Inside a robot's upper arm a 400 W servo motor drives the elbow by a toothed belt, and this piece holds the motor and lets it slide to tension the belt, which then pulls with up to 200 N. With the motor axis as datum and y toward the elbow, the arm offers four posts with M4 threads at (±35.5, 5) and (±10, 39), all in the plane of the motor's face; the motor has a 50 mm pilot and four plain holes for M4 on a 70 mm circle at 45°, and its 42 mm pulley begins 2.5 mm above that plane. Cast walls stand about 44 mm to either side, two cast bosses for the arm's cover, each 11 mm across, rise past the plate, one with its centre 41 mm out at y = -9 and one on the other side 39 mm out at y = -16, the belt runs 10.5 mm above the posts, and the arm is built 3,000 times a year.

A flat plate does the whole job, so it is laser-cut from 4 mm steel, tapped and zinc-plated; no press tool is needed.

The motor's holes are plain, so its screws come from behind and the threads are in the plate: 4 mm gives M4 nearly six turns. A 50.4 mm hole takes the pilot and lets the pulley's flange dip into the plate with 4.2 mm of room all round.

Four slots, 4.5 mm wide with 3 mm of travel, run toward the elbow. The motor is pulled along them to the set tension, and then the post screws lock it. Plate and cap heads together stand 8 mm high, 2.5 mm under the belt.

The outline is 82 mm wide at the outer slots, which fits between the walls, and is cut back elsewhere to follow the screws and to pass the cover's two bosses. With the posts at mid-slot it clears the nearer one by 0.9 mm, so the motor can move about 1 mm away from the elbow, not the slots' full 1.5 mm; that still takes up 2 mm of belt, more than its length varies.

The part in CadQuery (millimetres):

```python
"""A3 motor plate."""

import cadquery as cq

CLEAR = {4: 4.5}
PILOT, PCD, SCREW = 50, 70, 4
A3_PLATE_SLOTS = [(35.5, 5), (10, 39), (-10, 39), (-35.5, 5)]  # from the motor
PLATE = 4  # thickness of the motor plates
OUTLINE = [(41, 11), (29, 29), (16, 46), (-16, 46), (-29, 29), (-41, 11), (-41, -2), (-31, -6), (-29, -29),
           (29, -29), (31, -6), (41, -2)]
RADIUS = 3
TRAVEL = 3

result = (
    cq.Workplane("XY")
    .polyline(OUTLINE).close()
    .extrude(PLATE)
    .edges("|Z").fillet(RADIUS)
    .faces(">Z").workplane(origin=(0, 0, 0))
    .hole(PILOT + 0.4)
    .polarArray(PCD / 2, 45, 360, 4)
    .hole(SCREW)
    .pushPoints(A3_PLATE_SLOTS)
    .slot2D(TRAVEL + CLEAR[4], CLEAR[4], 90)
    .cutThruAll()
)
```
